Between the robot's tool face and the gripper's frame we need a connecting piece. Measure forward from the tool face, on its axis.

The tool face follows ISO 9409-1-125-6-M10 except at its rim, which is 144 mm across: a recess of 80 H7, six M10 threads on a 125 mm circle, and a 10 mm pin on that circle, midway between two threads. The pin stands 10 mm proud.

The frame is an upright plate, and its middle plane holds both the axis and the 10 mm pin. It ends in a tongue 17.96 mm thick and 11 mm long, 50 mm wide at its tip and 76 mm at its root. The tip lies 50 mm in front of the tool face. It has two M10 threads, 16 mm to either side of the axis, and an 8 mm dowel on the axis that stands 9 mm proud.

If the fingers jam, the last joint can put 610 N m through the piece about its axis. Keep it light, since it counts against payload. 1,500 a year.

The torque should not hang on two screws, so the frame's tongue sits in a slot 18 wide and 10 deep. With the flanks bearing over 50 mm, 610 N m gives at most 6 × 610,000 / (10 × 50²) = 146 MPa. That suits 6061-T6, which yields at about 276 and keeps the weight down.

The rest is a turned body: a spigot 5 long for the 80 recess, a flange 14 thick, and a neck 84 across that surrounds the tongue's root. The neck ends at 60, 1 short of the frame's shoulders, so the tongue's tip seats on the slot's floor.

The inside is bored to 60. That saves weight and lets the two M10 screws go in from the tool-face side, through a floor 10 thick, before the adapter is mounted. The 8 mm dowel centres the frame along the slot. The flange's six screws stay reachable beside the neck.

CAD program (FreeCAD, mm):

```python
"""Gripper adapter."""

import math
import FreeCAD as App
import Part
from FreeCAD import Vector

SLIP = 0.04
LEAD = 0.8
CLEAR = {4: 4.5, 5: 5.5, 6: 6.6, 8: 9, 10: 11, 12: 13.5, 16: 17.5, 20: 22}
TOOL_D, TOOL_CIRCLE, TOOL_RECESS, TOOL_PIN = 144, 125, 80, 10  # ISO 9409-1-125-6-M10, except for the rim of 144
ADAPTER_T, ADAPTER_L, ADAPTER_NECK = 14, 50, 84
ADAPTER_SLOT = 18
ADAPTER_NOSE = 60


def polar(r, angle):
    return r * math.cos(math.radians(angle)), r * math.sin(math.radians(angle))


def circle_of(r, count):
    return [polar(r, 180 / count + 360 * k / count) for k in range(count)]


def drilled(face, at, d, depth):
    """Round cutters that go down from the height of a face."""
    return [Part.makeCylinder(d / 2, depth, Vector(x, y, face - depth)) for x, y in at]


def cleared(face, at, size, wall):
    """Clearance holes."""
    return drilled(face, at, CLEAR[size], wall + 1)


def dowel_holes(face, at, d, depth, play=0):
    """Reamed holes: a dowel is pressed into one piece, and has play in the other."""
    return drilled(face, at, d + play, depth)


def turned(outline):
    """A body of revolution about the Z axis, from corners (radius, height)."""
    points = [Vector(r, 0, z) for r, z in outline]
    profile = Part.Face(Part.makePolygon(points + points[:1]))
    return profile.revolve(Vector(0, 0, 0), Vector(0, 0, 1), 360)


def chamfered(d, start, end, edge):
    """One side of a round's outline with both ends chamfered."""
    return [(d / 2 - edge, start), (d / 2, start + edge), (d / 2, end - edge), (d / 2 - edge, end)]


CENTRE = [(0, 0)]
TOOL_BOLTS, TOOL_DOWEL = circle_of(TOOL_CIRCLE / 2, 6), [(TOOL_CIRCLE / 2, 0)]
ADAPTER_SCREWS, ADAPTER_FLOOR = [(-16, 0), (16, 0)], 10
ADAPTER_OUTSIDE = [((TOOL_RECESS - SLIP) / 2 - LEAD, -5), ((TOOL_RECESS - SLIP) / 2, LEAD - 5), ((TOOL_RECESS - SLIP) / 2, 0), *chamfered(TOOL_D, 0, ADAPTER_T, LEAD),
                   (ADAPTER_NECK / 2 + 3, ADAPTER_T), (ADAPTER_NECK / 2, ADAPTER_T + 3), (ADAPTER_NECK / 2, ADAPTER_NOSE - 2), (ADAPTER_NECK / 2 - 2, ADAPTER_NOSE)]
ADAPTER_INSIDE = [(30, -5), (30, ADAPTER_L - ADAPTER_FLOOR), (0, ADAPTER_L - ADAPTER_FLOOR)]
ADAPTER = {
    "bolts": cleared(ADAPTER_T, TOOL_BOLTS, 10, ADAPTER_T),
    "pin": drilled(ADAPTER_T, TOOL_DOWEL, TOOL_PIN + 0.05, ADAPTER_T + 1),
    "screws": cleared(ADAPTER_L, ADAPTER_SCREWS, 10, ADAPTER_FLOOR),
    "dowel": dowel_holes(ADAPTER_L, CENTRE, 8, ADAPTER_FLOOR + 1, SLIP),
}

part = turned([*ADAPTER_OUTSIDE, (0, ADAPTER_NOSE), *ADAPTER_INSIDE[::-1]])
slot = Part.makeBox(TOOL_D, ADAPTER_SLOT, ADAPTER_NOSE - ADAPTER_L, Vector(-TOOL_D / 2, -ADAPTER_SLOT / 2, ADAPTER_L))
part = part.cut(slot)
for holes in ADAPTER.values():
    part = part.cut(holes)

result = part
Part.show(result)
```
